Between treatments, a 3 kg stimulation coil is parked on the chair by its handle, which is round and 28 to 34 mm in diameter. Design the holder for the handle, 150 a year. It sits on the end of a 16 mm stainless post that leans 65 degrees from upright, so the coil must not slide or turn out when the chair is moved. Staff park and take the coil without looking, and wipe the holder with disinfectant.

A deep cup holds the handle by its length, and is easy to hit blind if its mouth is flared. At this lean a shallow one would leave the coil to tip out. I turn it from 304 bar, which can be welded to the stainless post and polished with it.

The bore is 35 mm, 1 mm over the thickest handle, and 54 mm deep. The outside is 44 mm. That leaves a 4.5 mm wall, six turns for an M4 thread halfway up, where a small knob screw can pinch the handle before the chair is rolled. The floor is 10 mm thick, so the weld to the post doesn't mark or distort the bore. The outer edges are chamfered, 2 mm at the post's end and 1 mm at the mouth, where hands pass.

The bore's own edge at the mouth is flared. Left sharp, it would have the thickest handle aimed within 0.5 mm, which nobody does without looking. A chamfer of 2.5 mm at 45 degrees opens the mouth to 40 mm, 3 mm to each side of that handle, and leaves a rim 1 mm wide.

The cup also has a drain. Without one, disinfectant could stand at this lean up to where the flare begins, 51.5 x sin 25° = 22 mm deep at the floor, round the end of the handle. A 6 mm hole goes through the wall on the underside, opposite the M4 thread, so the cup is welded on with the thread uppermost. The hole is centred 12.5 mm from the post's end and cuts 0.5 mm into the floor, so that no puddle stays in the corner; its edges are broken. A parked handle lies over the hole, so the cup is wiped empty and drains before the coil goes back.

The model, in CadQuery:

```python
"""Rest cup. Parks the coil by its handle."""

import cadquery as cq

REST_CUP = (44, 64, 35, 54)
REST_FLARE = 2.5  # leads the handle in
REST_DRAIN = (6, 12.5)  # across, and from the post's end: it cuts 0.5 into the floor; edges broken

# What is revolved about Z: (radius, height) from the axis, round and back.
REST_CUP_PROFILE = [(0, 0), (REST_CUP[0] / 2 - 2, 0), (REST_CUP[0] / 2, 2), (REST_CUP[0] / 2, REST_CUP[1] - 1), (REST_CUP[0] / 2 - 1, REST_CUP[1]), (0, REST_CUP[1])]

_, length, bore, depth = REST_CUP
cup = (
    cq.Workplane("XZ")
    .polyline(REST_CUP_PROFILE)
    .close()
    .revolve(360, (0, 0), (0, 1))
    .faces(">Z")
    .workplane()
    .hole(bore, depth)
    .faces(">Z")
    .edges(cq.selectors.RadiusNthSelector(0))
    .chamfer(REST_FLARE)
)
cup = cup.cut(
    cq.Workplane("XZ", origin=(0, REST_CUP[0] / 2, length / 2))
    .circle(4 / 2)
    .extrude(REST_CUP[0] / 2)
)
cup = cup.cut(  # the underside, once welded to the post
    cq.Workplane("XZ", origin=(0, -REST_CUP[0] / 2, REST_DRAIN[1]))
    .circle(REST_DRAIN[0] / 2)
    .extrude(-((REST_CUP[0] - bore) / 2 + 1))
)

result = cup
```
